The tools of a hand mixer push into hollow spindles and must stay there until ejected. I need the spring that holds them. Datum: spindle axis, at the height of the tool's groove.

The tool is a 6 mm shank with a 4 mm groove, 0.8 mm wide at the bottom. Above the groove is a knob of 5.2 mm with sloping sides, the lower one at 37 degrees to the axis; the tip narrows to 3.4 mm. The plastic spindle is 10 mm outside and has a slot 1.44 mm high, cut in from one side to 2 mm from the axis.

The spring turns with the spindle at up to 1,143 rpm in grease. The gear below lies 3.5 mm under the datum, a fixed collar 2 mm above it, and the case wall at 16 mm radius. A pull of 10 to 25 N should free the tool, and the spring must survive years of insertions. It is fitted from the side by hand. 600,000 a year.

A single bent wire can do it: an R-clip. Its straight leg passes through the spindle's slot and rests against the groove, and its bow snaps round the spindle's back. No second part holds it.

I use 1.2 mm stainless spring wire, type 301, bent on a CNC wire bender. It fits the 1.44 mm slot with 0.12 mm above and below. The leg's inner face lies 2 mm from the axis, so it just touches the groove and is hardly stressed at rest. The knob spreads it by 0.6 mm on the way in and out.

A straight leg alone would be too stiff for that. The eye between leg and bow adds wire that can flex, and its radius sets the pull. An eye of 4 mm radius adds too much: the clip then has about 10 N/mm, so the knob meets at most 6 N sideways. Over its 37 degree slope, with friction of 0.1 to 0.2, a tool comes out at only 5 to 8 N, which is 2 to 5 N short of the lower limit. So I make the eye's radius 3.4 mm. That gives about 27 N/mm, at most 16 N sideways and a pull of 14 to 22 N, depending on grease, which has to be tested. The stress stays under 1,200 MPa, even during fitting, and spring wire stands that.

The bow grips over 70 degrees, and its end flares outward to ride over the spindle during fitting. The eye swings within 9.5 mm radius, clear of the case.

The part in CadQuery (millimetres):

```python
"""Tool clip."""

import math
import cadquery as cq

CLIP_WIRE = 1.2
CLIP_R = 5.62
CLIP_EYE = 3.4  # sets the stiffness, and so the pull that frees the tool
CLIP_BEND = 2.5
CLIP_WRAP = 70
CLIP_LEG = 6
GROOVE_D = 4


def sin(degrees):
    return math.sin(math.radians(degrees))


def cos(degrees):
    return math.cos(math.radians(degrees))


def on_arc(centre, r, angle):
    """The point at an angle on a circle."""
    return centre[0] + r * cos(angle), centre[1] + r * sin(angle)


def clip_path():
    """An R-clip: a straight leg through the spindle's slot, an eye, and a bow that snaps round the spindle's back."""
    half = CLIP_WRAP / 2
    leg, knee = (GROOVE_D + CLIP_WIRE) / 2, on_arc((0, 0), CLIP_R + CLIP_BEND, 180 - half)
    past = math.degrees(math.acos((leg - CLIP_EYE - knee[0]) / (CLIP_EYE + CLIP_BEND)))
    eye = on_arc(knee, CLIP_EYE + CLIP_BEND, past)
    low_knee = (knee[0], -knee[1])
    return (
        cq.Workplane("XY")
        .moveTo(leg, -CLIP_LEG)
        .lineTo(leg, eye[1])
        .threePointArc(on_arc(eye, CLIP_EYE, 90 + past / 2), on_arc(eye, CLIP_EYE, 180 + past))
        .threePointArc(on_arc(knee, CLIP_BEND, (past - half) / 2), on_arc(knee, CLIP_BEND, -half))
        .threePointArc((-CLIP_R, 0), on_arc((0, 0), CLIP_R, 180 + half))
        .threePointArc(on_arc(low_knee, CLIP_BEND, 0), on_arc(low_knee, CLIP_BEND, -half))
        .polarLine(1, -90 - half)
    )


result = (
    cq.Workplane("XZ", origin=((GROOVE_D + CLIP_WIRE) / 2, -CLIP_LEG, 0))
    .circle(CLIP_WIRE / 2)
    .sweep(clip_path())
)
```
